- The ledge on which ballast plates hang at each side of a camera crane's weight carriage.
- Ballast: up to seven steel plates, 12 mm thick and 13.6 kg each, lifted on by hand one at a time. Each is 300 mm wide and 500 mm high, and has a slot 115 mm wide and 21 mm high, whose upper edge lies 34.5 mm below the plate's top.
- Support: an upright steel plate, 20 mm thick. Three M8 × 40 countersunk screws come through it from behind, in a level row 40 mm apart.
- The plates' slots rest with their upper edge 10 mm above that row.
- A separate M16 bolt passes through the plates into the support, and clamps them against it.
- The carriage travels along an arm that tilts up to 60°.
- 24 a year, for dry use.

Seven plates make 84 mm of stack and 95 kg, so the ledge is 88 mm long. Their 0.93 kN acts 42 mm out: 39 N m. The section is 108 × 20 mm, which gives only 5.4 N/mm² with the arm level. At 60° the plates also twist the ledge, as their centre of gravity lies 210 mm below its middle: 0.93 kN × sin 60° × 210 mm = 169 N m, if the clamping bolt takes none of it. That gives 169 N m / (0.29 × 108 × 20² mm³) = 13.5 N/mm² in shear, which is still little for S235.

The slot decides the section. A width of 108 mm leaves 3.5 mm at each side, and the outer corners are rounded by 12 mm to lead the plate in sideways. In height, 20 mm of thickness leaves only 1 mm, and with a square end 13.6 kg would have to be aimed within 1 mm by hand. So the outer end has a 4 mm chamfer above and below: its tip is 12 mm high, which gives the 21 mm slot 9 mm of room, and the full 84 mm is left for seven plates.

The ledge is laser-cut from 20 mm S235, with the thickness of the plate as its height, and the two chamfers are then milled. The three M8 threads go into the root edge at mid-thickness. They lie 10 mm above the lower edge, so the load pulls on them with 39 N m / 10 mm = 3.9 kN, 1.3 kN each. With the arm at 60° the twist puts 169 N m / 80 mm = 2.1 kN across each outer screw, and with its third of the weight at most 2.4 kN: 66 N/mm² on the 36.6 mm² of an M8 thread, which it bears. The threads are 22 mm deep for 20 mm of screw.

CAD program (FreeCAD, mm):

```python
"""Tongue: the ledge, placed as on the crane with its arm level. x points outward from the carriage's middle and z up.
The support's outer face lies at x = 220, and the row of screws at z = 200.5."""

import math
import FreeCAD as App
import Part
from FreeCAD import Vector

PITCH = {3: 0.5, 4: 0.7, 5: 0.8, 6: 1, 8: 1.25, 10: 1.5, 12: 1.75, 16: 2, 20: 2.5, 24: 3}
PLATE_SLOT = (115, 21)
PLATE_SLOTS = (45, 210)
BRIDGE_X = 200
HANGER_T = 20
PLATE_TOP = 245
TONGUE_LENGTH = 88


def holes(d, depth, places):
    """Holes that sink from each place."""
    return [Part.makeCylinder(d / 2, depth, p, Vector(1, 0, 0)) for p in places]


def threads(d, depth, places):
    """Tapped holes, and the core hole that runs on under the thread."""
    core = round(d - PITCH[d] + 0.01, 1)
    return holes(d, depth, places) + holes(core, depth + math.ceil(2.5 * PITCH[d]), places)


TONGUE_Z = PLATE_TOP - PLATE_SLOTS[0] + PLATE_SLOT[1] / 2 - 10
HANGER_FACE = BRIDGE_X + HANGER_T
TONGUE_END, TONGUE_CHAMFER = HANGER_FACE + TONGUE_LENGTH, 4  # the chamfers lead a plate's slot on, and leave 84 for the plates
SCREW_D, SCREW_LENGTH = 8, 40  # ISO10642 M8x40, set with threadlocker
TONGUE_SCREWS = [Vector(HANGER_FACE, y, TONGUE_Z) for y in (-40, 0, 40)]

tongue = Part.makeBox(TONGUE_LENGTH, 108, 20, Vector(HANGER_FACE, -54, TONGUE_Z - 10))
corners = [e for e in tongue.Edges if e.CenterOfMass.x > TONGUE_END - 1 and e.BoundBox.ZLength > 19]
tongue = tongue.makeFillet(12, corners)

# cut straight across, as an edge chamfer would run on round the corners and along the sides
for s in (1, -1):
    points = [
        Vector(TONGUE_END - TONGUE_CHAMFER, -54, TONGUE_Z + s * 10),
        Vector(TONGUE_END, -54, TONGUE_Z + s * 10),
        Vector(TONGUE_END, -54, TONGUE_Z + s * (10 - TONGUE_CHAMFER)),
    ]
    wedge = Part.Face(Part.makePolygon(points + points[:1])).extrude(Vector(0, 108, 0))
    tongue = tongue.cut(wedge)

thread_depth = math.ceil(SCREW_LENGTH - HANGER_T + 1.5 * PITCH[SCREW_D])
for hole in threads(SCREW_D, thread_depth, TONGUE_SCREWS):
    tongue = tongue.cut(hole)

result = tongue.removeSplitter()
Part.show(result)
```
